Could you do the roller that steps the tap changer's main shaft? It sits on a driver arm and enters a slot of the indexing wheel once per step, under oil.

The axle is a fixed 10 mm shoulder screw, with 14 mm free between the arm's face and the screw's head. The slots are 16.6 wide and allow 0.6 of play in all. The wheel is 12 thick and begins 0.5 below the arm's face. At mid-step the springs push with 41 N m at 35.5 mm radius, so about 1.2 kN on the roller. A step lasts roughly 0.2 s, several seconds apart at the least. One per unit, 300 a year.

With 1.2 kN on a narrow line and a sudden start each time, wear on the tread decides the material. I use 100Cr6, turned from bar, then hardened and ground on tread and bore.

The tread is 16 across, which leaves the 0.6 mm of play in the slot. Against a flat slot wall 12 long, the contact pressure is 0.418 × √(1,200 × 210,000 / (12 × 8)) = about 680 MPa, normal for hardened steel.

The bore is 10.05 and runs straight on the screw. Over 13.8 mm of length, 1.2 kN makes about 9 MPa, which a plain oiled bearing takes for such short movements; a needle cage would take about half of the 3 mm of wall.

At 13.8 long the roller has 0.2 of end play and covers the wheel's whole thickness.

The model, in CadQuery:

```python
"""Geneva roller. z = 0 is the arm's face; +z points down in the unit, toward the screw's head."""

import cadquery as cq

GENEVA_ROLLER_D = 16
GENEVA_AXLE = (10, 16)
GENEVA_AXLE_SEAT = 2

result = (
    cq.Workplane("XY", origin=(0, 0, 0.1))
    .circle(GENEVA_ROLLER_D / 2)
    .circle(GENEVA_AXLE[0] / 2 + 0.025)
    .extrude(GENEVA_AXLE[1] - GENEVA_AXLE_SEAT - 0.2)
)
```
